Disposable tips are pushed onto this fitting, one for each of the pipette's eight channels: 24,000 a year. Heights are measured down from the underside of the bar that carries it.

The tip's socket suits a cone 2.1 mm across at its end, widening 0.12 mm per mm, and seats 5 mm deep. The cone's end is 11.4 mm down, and it must seal air. The bar is 4 mm thick with an 8-32 UNC thread, and the next fitting is 9 mm away. A steel needle tube, 0.6 mm outside and 0.4 mm inside, runs from the cone's end to 5 mm above the bar, where a hose needs all 5 mm.

An ejector comb slides along the fitting. Its slot is 3.4 mm wide, and at rest its floor lies from 2.1 to 4.7 mm down. A tip takes 6 N to push on and 3 N to pull off, but users lean on the row with 100 N. The fitting meets ethanol and sample splashes.

A 0.6 mm hole through 15.4 mm of plastic would need a core pin that bends. The fitting is therefore moulded round its needle tube, which stays in as the air channel and needs no glue joint. PEEK is stiff and unharmed by ethanol.

The cone follows the socket: 2.1 mm at the end, rounded by 0.3 mm to find the tip, and 2.94 mm after 7 mm. That is 2 mm more than the tip covers. The mould parts at the hexagon, so no seam runs along the cone to leak. A user's 100 N is 12.5 N a fitting; on the 3.2 mm² of a 2.1 mm section less the tube that is 4 MPa.

Above the cone the neck stays at or below 3.04 mm, so the comb's 3.4 mm slot passes it. The hexagon is 5.5 mm across flats and 1.5 mm high, 0.6 mm clear of the comb's floor, and it carries the push into the bar. The threaded shank is 4 mm long and ends level with the bar, which leaves the hose its full 5 mm.

The part in build123d (millimetres):

```python
"""Tip fitting. z runs up, and the underside of the bar is at z = WALL, not at 0."""

from build123d import *

WALL = 2.2
CONE_D, CONE_TAPER, CONE_LENGTH, CONE_END, CONE_ROUND = 2.1, 0.12, 7, -9.2, 0.3
HEX_AF = 5.5
HEX_H = 1.5
SHANK_D = 4.17
NEEDLE_D = 0.6
MANIFOLD_T = 4
FOOT = Plane.XY


def post(x, y, d, z0, z1, taper=0, plane=FOOT):
    with BuildPart() as body:
        with BuildSketch(plane.offset(z0)), Locations((x, y)):
            Circle(d / 2)
        extrude(amount=abs(z1 - z0), dir=plane.z_dir * (z1 - z0), taper=taper)
    return body.part


def turned(*profile):
    """A round piece from its half section (diameter, z)."""
    with BuildPart() as body:
        with BuildSketch(Plane.XZ):
            Polygon(*[(d / 2, z) for d, z in profile], align=None)
        revolve(axis=Axis.Z)
    return body.part


root, top = CONE_D + CONE_TAPER * CONE_LENGTH, WALL + MANIFOLD_T
with BuildPart() as fitting:
    add(turned((0, CONE_END), (CONE_D, CONE_END), (root, CONE_END + CONE_LENGTH), (root + 0.1, WALL), (SHANK_D, WALL), (SHANK_D, top - 0.4), (SHANK_D - 0.8, top), (0, top)))
    fillet(fitting.faces().sort_by(Axis.Z)[0].edges(), CONE_ROUND)
    with BuildSketch(Plane.XY.offset(WALL)):
        RegularPolygon(HEX_AF / 2, 6, major_radius=False)
    extrude(amount=-HEX_H)
    add(post(0, 0, NEEDLE_D, CONE_END, top), mode=Mode.SUBTRACT)

result = fitting.part
```
